This gear drives a rack that pushes a weld lance in and out. Twelve are needed each year.

Take the tip of the reducer's shaft as datum, and measure toward the reducer.

- Shaft: 14 mm, with a 5 x 5 x 20 key from 4 to 24.
- Rack: module 1.5, 20° pressure angle, C45, from -2.7 to 13.1. Its pitch line is 15 from the shaft's axis.
- Room: a flat lies at -2.7 and the drive's bracket starts at 28.5.
- Force on the rack: 600 N in service, 1,500 N peak, both ways.
- Speed: up to 50 mm/s at the rack.
- It must not creep along the shaft, which may stand at any angle.
- Backlash of about 0.1 is wanted; the centre distance can be adjusted.
- Dry workshop air with welding dust.

A pitch radius of 15 at module 1.5 means 20 teeth. The face is 14 wide and stays within the rack's width. At the 1,500 N peak, Lewis bending is 1,500 / (14 x 1.5 x 0.32) = 223 MPa, which 42CrMo4 carries well.

The key needs more length than the teeth do, so a 25 mm hub runs on to 28 overall. It starts 1 below the shaft's tip and ends 1.5 short of the bracket. The hub is smaller than the 26.25 root circle, so the hob runs out over it. The keyway lies under a tooth, where the rim is thickest, and leaves 3.2 mm of hub outside it.

An M5 set screw through the hub, opposite the key, stops it creeping. The teeth are cut 0.1 thin for the backlash. The piece is turned, broached, hobbed, cross-drilled and blackened.

The model, in build123d:

```python
"""Pinion. z = 0 is its toothed end, 1 below the shaft's tip, and z runs toward the reducer."""

import math
from build123d import *

NX = (-1, 0, 0)
NZ = (0, 0, -1)
ON = (Align.CENTER, Align.CENTER, Align.MIN)
CUT = Mode.SUBTRACT
MODULE = 1.5
PINION_TEETH = 20
BACKLASH = 0.1
TOOTH = math.pi * MODULE
PINION_W = 14
PINION_L = 28
PINION_HUB = 25
SHAFT_D = 14


def block(xs, ys, zs, mode=Mode.ADD):
    with Locations((xs[0], ys[0], zs[0])):
        Box(xs[1] - xs[0], ys[1] - ys[0], zs[1] - zs[0], align=Align.MIN, mode=mode)


def boss(spots, way, d, length, mode=Mode.ADD):
    with Locations(*[Plane(p, z_dir=way).location for p in spots]):
        Cylinder(d / 2, length, align=ON, mode=mode)


def hole(spots, way, d, depth):
    boss(spots, way, d, depth, CUT)


def lead_in(spots, way, d, size):
    with Locations(*[Plane(p, z_dir=way).location for p in spots]):
        Cone(d / 2 + size, d / 2, size, align=ON, mode=CUT)


def seat(spots, way, d, depth, size=0.5):
    hole(spots, way, d, depth)
    lead_in(spots, way, d, size)


def involute_gear(teeth):
    """Sketch of a 20 degree gear with a tooth on +x."""
    pitch_r = teeth * MODULE / 2
    base_r, tip_r, root_r = pitch_r * math.cos(math.radians(20)), pitch_r + MODULE, pitch_r - 1.25 * MODULE
    unrolled = lambda r: math.tan(a := math.acos(min(base_r / r, 1))) - a
    half = lambda r: (TOOTH / 2 - BACKLASH) / (2 * pitch_r) + unrolled(pitch_r) - unrolled(r)
    spot = lambda r, a: (r * math.cos(a), r * math.sin(a))
    radii = (root_r, (root_r + tip_r) / 2, tip_r)
    with BuildSketch() as sketch:
        with BuildLine():
            for k in range(teeth):
                a, step = 2 * math.pi * k / teeth, 2 * math.pi / teeth
                ThreePointArc(*[spot(r, a - half(r)) for r in radii])
                ThreePointArc(spot(tip_r, a - half(tip_r)), spot(tip_r, a), spot(tip_r, a + half(tip_r)))
                ThreePointArc(*[spot(r, a + half(r)) for r in radii[::-1]])
                ThreePointArc(spot(root_r, a + half(root_r)), spot(root_r, a + step / 2), spot(root_r, a + step - half(root_r)))
        make_face()
    return sketch.sketch


with BuildPart() as part:
    extrude(involute_gear(PINION_TEETH), PINION_W)
    Cylinder(PINION_HUB / 2, PINION_L, align=ON)
    seat([(0, 0, PINION_L)], NZ, SHAFT_D + 0.02, PINION_L)
    block((0, SHAFT_D / 2 + 2.3), (-2.5, 2.5), (0, PINION_L), CUT)  # DIN 6885 keyway
    hole([(0, 0, PINION_L - 7)], NX, 5, PINION_HUB / 2)

result = part.part
```
